When a nurse docks a 9.1 kg display, its metal shoe slides down the face of an aluminium dock. We want a wearing face there, one per dock, 600 a year.

Datum: the dock's centre line (x = 0), with y up. Behind the part is the dock's flat front, 76 mm wide, from y = -14 to an arched top, at y = 60 at the sides and y = 70 in the middle. An insulator stands 2 mm out of that front, over x = ±12 and y = -9 to 3, and must end flush with the sliding face. A cradle lies in front; its four M3 screws pass through at x = ±34.5, y = -3 and 52. Two M4 spring plungers come through at x = ±27, y = 58.5. The magnet of a scanner is close by.

A coat of paint on the dock would soon be scraped off, and bare aluminium can gall against a metal shoe. Phosphor bronze slides well, wears slowly, needs no coat and isn't magnetic.

The insulator fixes the thickness: 2 mm of sheet brings the sliding face level with it, so the shoe meets no step. Its window has 0.3 mm of play all round.

The outline follows the dock's front, 76 mm wide, and its arch ends 2 mm below the dock's own. The cradle's screws clamp the plate, so it needs no fastening of its own. Their 3.4 mm holes leave only 1.8 mm to the edge. That is less than the sheet's thickness, and a punch could bulge it. I therefore laser-cut them in one pass with the outline and the 4.5 mm holes for the plungers, which needs no drilling jig. Tumbling takes off the burrs that would scratch the shoe.

The part in FreeCAD (millimetres):

```python
"""Dock plate. The display's shoe slides on it."""

import FreeCAD as App
import Part
from FreeCAD import Vector

CLEAR = {2: 2.4, 2.5: 2.9, 3: 3.4, 4: 4.5, 5: 5.5, 6: 6.6, 8: 9}  # ISO 273 clearance holes
DOCK_X, DOCK_SHOULDER, DOCK_CROWN = 38, 60, 70
DOCK_PLATE_T = 2
DOCK_BOTTOM = -14
CRADLE_SCREWS = [(a * 34.5, y) for a in (-1, 1) for y in (-3, 52)]
DETENTS = [(a * 27, 58.5) for a in (-1, 1)]
DETENT_M = 4
CARRIER_Y = 9
NOSE_X, NOSE_TOP = 12, 3


def upright(shape):
    """The edges that run through the plate's thickness."""
    return [e for e in shape.Edges if abs(e.CenterOfMass.z - DOCK_PLATE_T / 2) < 1e-6]


def patch(x0, y0, x1, y1, r):
    """A rectangle between two corners, as thick as the plate."""
    box = Part.makeBox(x1 - x0, y1 - y0, DOCK_PLATE_T, Vector(x0, y0, 0))
    return box.makeFillet(r, upright(box))


def discs(d, places):
    return [Part.makeCylinder(d / 2, DOCK_PLATE_T, Vector(x, y, 0)) for x, y in places]


def dock_outline(bottom, drop=0):
    left = Vector(-DOCK_X, DOCK_SHOULDER - drop, 0)
    right = Vector(DOCK_X, DOCK_SHOULDER - drop, 0)
    sides = Part.makePolygon([left, Vector(-DOCK_X, bottom, 0), Vector(DOCK_X, bottom, 0), right])
    crown = Part.Arc(right, Vector(0, DOCK_CROWN - drop, 0), left).toShape()
    return Part.Face(Part.Wire(sides.Edges + [crown]))


plate = dock_outline(DOCK_BOTTOM, 2).extrude(Vector(0, 0, DOCK_PLATE_T))
plate = plate.makeFillet(3, [e for e in upright(plate) if e.CenterOfMass.y > 0])
plate = plate.cut(patch(-NOSE_X - 0.3, -CARRIER_Y - 0.3, NOSE_X + 0.3, NOSE_TOP + 0.3, 1))
for hole in discs(CLEAR[3], CRADLE_SCREWS) + discs(CLEAR[DETENT_M], DETENTS):
    plate = plate.cut(hole)

result = plate
Part.show(result)
```
